Each motor needs a plate for its ratings and serial number that outlasts oil, coolant and a 100 °C frame.
- It lies on the outer edges of a finned aluminium housing. Datum: the plate's centre.
- Four hammer-drive rivets, at ±36 mm along the housing and ±25.5 mm across it, go into the middle of two fins 5 mm wide.
- The rivets' flutes are 2.5 mm across and their heads 4 mm.
- The fins offer a flat area of 90 by 70 mm.
- No sharp corners; people wipe the motor down by hand.
- 1,500 a year, with more than one rating in the range.

Aluminium sheet takes a lasting anodised print and won't rust in coolant. I use 5052-H32, 0.5 mm thick, cut by laser: there is no blanking die to pay for, and another rating needs only other print.

The plate is 80 by 56 mm. Across the fins its edges lie 28 mm from the middle, level with the outer sides of the two 5 mm fins, so the fins back it almost to its edge and a cloth has little to catch on. Along the housing it runs 4 mm past the rivets.

The holes are 2.8 mm, which lets the 2.5 mm flutes through to bite in the housing alone, and the 4 mm heads still cover them. The corners have a radius of 1.5 mm.

The part in build123d (millimetres):

```python
"""Nameplate."""

from build123d import *

FINS = ((15.5, 3), (25.5, 5), (35.5, 3))
PLATE_L = 80
PLATE_H = 56
PLATE_T = 0.5
PLATE_R = 1.5
RIVET_SPAN = 72
PLATE_HOLE = 2.8
RIVETS = [(along, up) for along in (-RIVET_SPAN / 2, RIVET_SPAN / 2) for up in (-FINS[1][0], FINS[1][0])]

with BuildPart() as plate:
    with BuildSketch():
        RectangleRounded(PLATE_L, PLATE_H, PLATE_R)
        with Locations(*RIVETS):
            Circle(PLATE_HOLE / 2, mode=Mode.SUBTRACT)
    extrude(amount=PLATE_T)

result = plate.part
```
